Twenty thousand of these a year carry the tyres of a classroom robot car, each on a bare gearmotor shaft with no other bearing. The shaft is 3 mm thick and 2.5 mm over its flat, which runs 8.5 mm back from the end; from that end, the motor's bush begins 9.2 mm inboard. The rubber tyre has a relaxed bore of 38.4 mm and reaches from 7.9 mm inboard to 1.1 mm outboard, with a recess 43.8 mm across in its outer side down to a shoulder 0.4 mm outboard; the wheel turns at 150 rpm, carries up to 7.2 N and must pass on a stall torque of 45 mN·m.

The D-shaped bore and the ribs come straight out of a mould, so I choose ABS, injection moulded.

The hub is 8.5 mm long. It uses the whole flat and stays 0.7 mm clear of the bush. At stall the flat's edge pushes with 45/1.1 = 41 N along that length, which ABS bears.

A moulded bore can't be trusted to grip a 3 mm shaft. I make it 0.1 mm too large and add three small ribs that the shaft crushes by 0.1 mm each. They start 3.5 mm inside the hub, so the plain bore guides the shaft first.

The rim is 39.6 mm across, which stretches the tyre by 3%. Its free edge is chamfered to lead the tyre on, and a 43.4 mm flange stops it at the outer side. The face is a shallow dish 1.4 mm thick, stiffened behind by eight ribs of 0.9 mm, with eight 4 mm holes between them.

The part in FreeCAD (millimetres):

```python
"""Wheel."""

import math
import FreeCAD as App
import Part
from FreeCAD import Vector

DRAFT = 1  # degrees, on moulded walls
RIB_DRAFT = 0.6  # degrees, on ribs and thin walls
ROOT_R = 0.4  # in moulded inside corners
SHAFT_D = 3
SHAFT_FLAT = 2.5
FLAT_L = 8.5
DISH_D, DISH_RISE, DISH_T = 43.4, 1.8, 1.4
RIM_D, RIM_T, RIM_Z = 39.6, 1.6, -7.7
HUB_D, HUB_PLAY = 6, 0.1
CRUSH, CRUSH_R, CRUSH_L = 0.1, 0.3, 4  # three ribs in the bore, each flattened so much by the shaft
SPOKES, SPOKE_T, SPOKE_Z = 8, 0.9, -3
WHEEL_HOLE_D, WHEEL_HOLE_CIRCLE = 4, 25
FLAT_ANGLE = -22.5  # where the shaft's flat points


def lean(height, angle=DRAFT):
    return height * math.tan(math.radians(angle))


def polar(radius, angle, z=0):
    return Vector(radius * math.cos(math.radians(angle)), radius * math.sin(math.radians(angle)), z)


def dish_z(radius):
    return DISH_RISE * radius / (DISH_D / 2)


def d_section(diameter, over_flat, z):
    radius = diameter / 2
    half = math.degrees(math.acos((over_flat - radius) / radius))
    start, end = polar(radius, FLAT_ANGLE + half, z), polar(radius, FLAT_ANGLE - half, z)
    arc = Part.Arc(start, polar(radius, FLAT_ANGLE + 180, z), end)
    return Part.Face(Part.Wire([arc.toShape(), Part.LineSegment(end, start).toShape()]))


def corner_arc(before, corner, after, radius):
    a = (before - corner).normalize()
    b = (after - corner).normalize()
    half = a.getAngle(b) / 2
    reach = radius / math.tan(half)
    middle = corner + (a + b).normalize() * (radius / math.sin(half) - radius)
    return Part.Arc(corner + a * reach, middle, corner + b * reach)


edge, rim, hub, slope = DISH_D / 2, RIM_D / 2, HUB_D / 2, lean(-RIM_Z, RIB_DRAFT)
p = [Vector(x, 0, z) for x, z in (
    (0, 0), (edge - lean(DISH_T), DISH_RISE), (edge, DISH_RISE - DISH_T), (rim + slope, DISH_RISE - DISH_T),
    (rim, RIM_Z), (rim - RIM_T + lean(-RIM_Z), RIM_Z), (rim - RIM_T, dish_z(rim - RIM_T) - DISH_T),
    (hub + lean(FLAT_L), dish_z(hub) - DISH_T), (hub, -FLAT_L), (0, -FLAT_L))]
lip = corner_arc(p[0], p[1], p[2], 0.4)
lead = [p[4] + (q - p[4]).normalize() * 0.3 for q in (p[3], p[5])]  # leads the tyre on
fillet = corner_arc(p[6], p[7], p[8], ROOT_R)
section = Part.Wire(
    [lip.toShape()]
    + Part.makePolygon([lip.EndPoint, p[2], p[3]] + lead + [p[5], p[6], fillet.StartPoint]).Edges
    + [fillet.toShape()]
    + Part.makePolygon([fillet.EndPoint, p[8], p[9], p[0], lip.StartPoint]).Edges)
wheel = Part.Face(section).revolve(Vector(0, 0, 0), Vector(0, 0, 1), 360)

root = 0.6 - SPOKE_Z
x = hub - 0.5
spoke = Part.Face(Part.makePolygon([
    Vector(x, -SPOKE_T / 2, SPOKE_Z), Vector(x, SPOKE_T / 2, SPOKE_Z),
    Vector(x, SPOKE_T / 2 + lean(root), SPOKE_Z + root), Vector(x, -SPOKE_T / 2 - lean(root), SPOKE_Z + root),
    Vector(x, -SPOKE_T / 2, SPOKE_Z)])).extrude(Vector(rim - RIM_T - hub + 1, 0, 0))
# the spokes end halfway into the dish
below = Part.Face(Part.makePolygon([
    Vector(0, -SPOKE_T, -FLAT_L), Vector(edge, -SPOKE_T, -FLAT_L),
    Vector(edge, -SPOKE_T, DISH_RISE - DISH_T / 2), Vector(0, -SPOKE_T, -DISH_T / 2),
    Vector(0, -SPOKE_T, -FLAT_L)])).extrude(Vector(0, 2 * SPOKE_T, 0))
spoke = spoke.common(below)
wheel = wheel.multiFuse([
    spoke.rotated(Vector(0, 0, 0), Vector(0, 0, 1), i * 360 / SPOKES) for i in range(SPOKES)]).removeSplitter()

holes = [
    Part.makeCylinder(WHEEL_HOLE_D / 2, 2 * FLAT_L, polar(WHEEL_HOLE_CIRCLE / 2, (i + 0.5) * 360 / SPOKES, -FLAT_L))
    for i in range(SPOKES)]
wheel = wheel.cut(holes)
bore = d_section(SHAFT_D + HUB_PLAY, SHAFT_FLAT + HUB_PLAY, -FLAT_L).extrude(Vector(0, 0, 2 * FLAT_L))
wheel = wheel.cut(bore).removeSplitter()  # N20 D shaft, 3 x 2.5
mouth = [
    e for e in wheel.Edges
    if isinstance(e.Curve, Part.Circle) and e.Curve.Radius < hub - 0.5 and abs(e.CenterOfMass.z + FLAT_L) < 1e-4]
wheel = wheel.makeChamfer(0.3, mouth)

ribs = []
for turn, surface in ((0, SHAFT_FLAT - SHAFT_D / 2), (120, SHAFT_D / 2), (240, SHAFT_D / 2)):
    radius = surface - CRUSH + CRUSH_R
    ribs.append(Part.makeCylinder(CRUSH_R, CRUSH_L, polar(radius, FLAT_ANGLE + turn, -CRUSH_L)))
    ribs.append(Part.makeCone(CRUSH_R / 3, CRUSH_R, 1, polar(radius, FLAT_ANGLE + turn, -CRUSH_L - 1)))

result = wheel.multiFuse(ribs).removeSplitter()
Part.show(result)
```
